A steel tube with a 4 mm wall serves as a vacuum vessel, and this piece gives it a threaded port where a hose fitting with 8 mm of G1/4 male thread screws in. It sits in a 20 mm hole whose mouth is countersunk at 45 degrees to 24 mm at the tube's outer face; a sleeve with 1 mm of clearance has to slide across that face before the fitting goes in, so nothing may stand proud. The joint must stay airtight at 90 kPa below atmosphere, and 1,200 are needed a year.

A 4 mm wall holds only three turns of G1/4, too few for a fitting that is tightened and changed. The boss brings its own thread, 12 mm deep and open right through, so the fitting's 8 mm are fully engaged and air can pass.

I turn it from S235 bar, which welds well to the tube. The body is 19.8 mm, an easy fit in the 20 mm hole, and leaves 3.3 mm of wall around the thread. The head is a 45 degree cone that seats in the countersink: it sets the depth without a fixture and keeps the boss from falling in. At 23 mm the head is 1 mm smaller than the mouth, and its edge is straight for 0.5 mm, so a small groove remains all round for the weld. The weld is then ground flush and the sleeve passes.

The model, in build123d:

```python
"""Port boss. Its cone seats it in the beam's wall; it is welded all round and ground flush, so that the sliders pass."""

import math
from collections import namedtuple
from build123d import *

Thread = namedtuple("Thread", "d pitch")
M4 = Thread(4, 0.7)
M5 = Thread(5, 0.8)
M6 = Thread(6, 1)
M8 = Thread(8, 1.25)
M16, M20 = Thread(16, 2), Thread(20, 2.5)
M12_FINE = Thread(12, 1)
M20_FINE = Thread(20, 1.5)
M27_FINE = Thread(27, 2)
G14 = Thread(13.16, 1.337)
G12 = Thread(20.96, 1.814)
TAP_DRILL = {M4: 3.3, M5: 4.2, M6: 5, M8: 6.8, M16: 14, M20: 17.5, M12_FINE: 11, M20_FINE: 18.5, M27_FINE: 25, G14: 11.8, G12: 19}
Z = Vector(0, 0, 1)
Drilling = namedtuple("Drilling", "at along d depth thread thread_depth mouth", defaults=(None, 0, 0))


def tapped(at, along, thread, length, depth):
    return Drilling(at, along, TAP_DRILL[thread], depth, thread, length)


def tapped_through(at, along, thread, wall):
    return tapped(at, along, thread, wall + 2 * thread.pitch, wall + 4 * thread.pitch)


BOSS_MOUTH = 24
BOSS_D = 19.8
BOSS_HEAD = 23
PORT_BOSS_L = 12
PORT_BOSS_HOLE = tapped_through((0, 0, 0), -Z, G14, PORT_BOSS_L)
DRILL_POINT = math.radians(59)
CUT = Mode.SUBTRACT


def half_section(*points):
    """The section of a round piece, as radius and height."""
    with BuildSketch(Plane.XZ) as section:
        Polygon(*points, align=None)
    return section.sketch


def drill(holes):
    for hole in holes:
        r, point = hole.d / 2, hole.d / 2 / math.tan(DRILL_POINT)
        mouth = [(r, 0)]
        if hole.thread:
            mouth = [(hole.thread.d / 2, 0), (hole.thread.d / 2, hole.thread_depth), (r, hole.thread_depth)]
        elif hole.mouth:
            mouth = [(hole.mouth / 2, 0), (r, hole.mouth / 2 - r)]
        plane = Plane(hole.at, z_dir=hole.along)
        revolve(plane.location * half_section((0, 0), *mouth, (r, hole.depth), (0, hole.depth + point)), Axis(hole.at, hole.along), mode=CUT)


length = PORT_BOSS_L
hole = PORT_BOSS_HOLE

head, body, mouth = BOSS_HEAD / 2, BOSS_D / 2, BOSS_MOUTH / 2
with BuildPart() as plug:
    revolve(half_section((0, 0), (head, 0), (head, head - mouth), (body, body - mouth), (body, -length), (0, -length)))
    drill([hole])

result = plug.part
```
